A movable jib crane stands on a concrete block with a flat top 970 mm square, and this part joins its column to that block. Measured from the common centre, the column is a 250 mm square tube with a 6 mm wall, four stiffeners run out along its diagonals to 421 mm, and eight M20 sockets lie at (±300, ±180) and (±180, ±300) mm. It passes on a moment of 7.2 kNm from any side and 4.2 kN of weight, indoors, and 60 are needed a year.

The part must spread a column's moment over eight sockets, so a flat S355 plate is enough, laser-cut with all its holes.

At 700 mm square it leaves 50 mm from the outer hole centres to the edge. The stiffeners end about 60 mm inside its rounded corners, which leaves room for their end welds.

With the moment square to one edge, the outermost bolts pull about 2.5 kN each. The opposite edge presses on the block with up to 15 kN, 225 mm from the column's face. Across 700 x 20 mm that 3.4 kNm gives 73 MPa, before counting the stiffeners, so 20 mm is stiff rather than highly stressed.

The 22 mm holes give the M20 bolts 2 mm of play for the scatter of cast-in sockets. The corners have 30 mm radii, and there is a 60 mm hole in the middle. The upper edge is broken by 0.4 mm by hand before welding, since the plate is too large to tumble.

CAD program (FreeCAD, mm):

```python
"""Base plate."""

import FreeCAD as App
import Part
from FreeCAD import Vector

CLEAR = {3: 3.4, 4: 4.5, 5: 5.5, 6: 6.6, 8: 9, 16: 16.5, 20: 22}
EDGE_BREAK = 0.4  # on the open cut edges of pieces too large to tumble
BASE_W, BASE_T = 700, 20
ANCHORS = [(sx * a, sy * b) for a, b in ((300, 180), (180, 300)) for sx in (-1, 1) for sy in (-1, 1)]

piece = Part.makeBox(BASE_W, BASE_W, BASE_T, Vector(-BASE_W / 2, -BASE_W / 2, 0))
corners = [e for e in piece.Edges if abs(e.CenterOfMass.z - BASE_T / 2) < 0.01]
piece = piece.makeFillet(30, corners)

rim = [e for e in piece.Edges if e.CenterOfMass.z > BASE_T - 0.01]
piece = piece.makeChamfer(EDGE_BREAK, rim)

holes = [Part.makeCylinder(CLEAR[20] / 2, BASE_T + 2, Vector(x, y, -1)) for x, y in ANCHORS]
holes.append(Part.makeCylinder(60 / 2, BASE_T + 2, Vector(0, 0, -1)))

result = piece.cut(holes)
Part.show(result)
```
